- Job: ties four landing legs together under a thin-skinned drone hull, and carries the payload.
- Datum: hull centre; x to the side, y to the tail.
- Above: the hull's belly, flat to radius 134. Nothing may stand proud of the plate's upper face.
- Below: four leg blocks, each on two M4 bolts, at (±84, ±63) and (±60.2, ±59.9). The bolts run up through plate and belly into nuts inside the hull.
- Payload posts, tapped M3 in their upper ends: (±40, 23) and (±40, -57).
- Keep clear: a grommet lip 17 mm across at (0, -51), and a connector on the belly from x = -26 to -14 and y = -28 to 2.
- Landing: each foot, 328 mm out to the side, pushes up with 80 N. The hull must not take this bending.
- Payload: 59 N downward.
- Wet grass and grit. 120 a year.

Bending from leg to leg rules here: 80 N over the 268 mm from foot to inner bolt is 21 N m. Two cross bars, each 30 mm wide and 5 mm thick, run straight between opposite legs. Two 12 mm side strips join them, and the open middle clears the connector.

The front bar is pierced by a 19 mm hole for the grommet, so its middle is widened to 41 mm. That leaves 22 mm of metal: 21.4 N m over 92 mm³ is about 230 MPa. This is close to the yield of 6061-T6 but under half that of 7075-T6, so I take 7075.

The outline is cut from flat plate, then drilled in a jig and anodised. The payload screws are countersunk from above, so the plate lies flat on the hull. Corners are rounded at 4 mm.

The model, in CadQuery:

```python
"""Belly plate. Its cross bars carry the bending from leg to leg, so that the hull only rests on it."""

import math
import cadquery as cq

CLEAR = {2: 2.2, 3: 3.4, 4: 4.5}  # clearance holes by thread
CSK_D = {2: 4.5, 3: 6.7, 4: 9}  # ISO 10642 heads
GROMMET_AT = (0, -51)
GROMMET_LIP = (17, 1.5)
POST_AT = (84, 63)
BELLY_T, BELLY_CORNER = 5, 4
BELLY_HALF, BELLY_BARS, BELLY_SIDES, BELLY_FRONT = 97, (46, 76), (34, 46), -35  # two cross bars, the sides, and the edge of the front bar's wider middle
LEG_SPLAY = 7.5
LEG_BOLTS = (10, 34)  # from the leg's inner end
GIMBAL_Y = -40
YAW_OFFSET = 23  # the yaw axis lies this far behind, over the centre of mass of all that it turns
HANGER_Y = GIMBAL_Y + YAW_OFFSET
HANGER_SQUARE = 80


def polar(r, degrees):
    return r * math.cos(math.radians(degrees)), r * math.sin(math.radians(degrees))


def quartered(x, y):
    """A point and its three mirror images."""
    return [(x, y), (-x, y), (-x, -y), (x, -y)]


INNER_BOLT_AT = (cq.Vector(*POST_AT) - cq.Vector(*polar(LEG_BOLTS[1] - LEG_BOLTS[0], LEG_SPLAY))).toTuple()[:2]
LEG_BOLT_PLACES = quartered(*INNER_BOLT_AT) + quartered(*POST_AT)
HANGER_PLACES = [(x, HANGER_Y + y) for x, y in quartered(HANGER_SQUARE / 2, HANGER_SQUARE / 2)]

(near, far), (inner, outer) = BELLY_BARS, BELLY_SIDES
right = [(BELLY_HALF, -far), (BELLY_HALF, -near), (outer, -near), (outer, near), (BELLY_HALF, near), (BELLY_HALF, far)]
plate = (
    cq.Workplane("XY")
    .polyline(right + [(-x, y) for x, y in right[::-1]])
    .close()
    .moveTo(0, (BELLY_FRONT + near) / 2)
    .rect(2 * inner, near - BELLY_FRONT)
    .extrude(BELLY_T)
    .edges("|Z")
    .fillet(BELLY_CORNER)
)

result = (
    plate.faces(">Z")
    .workplane(origin=(0, 0, BELLY_T))
    .pushPoints(LEG_BOLT_PLACES)
    .hole(CLEAR[4])
    .pushPoints([GROMMET_AT])
    .hole(GROMMET_LIP[0] + 2)
    .pushPoints(HANGER_PLACES)
    .cskHole(CLEAR[3], CSK_D[3], 90)
)
```
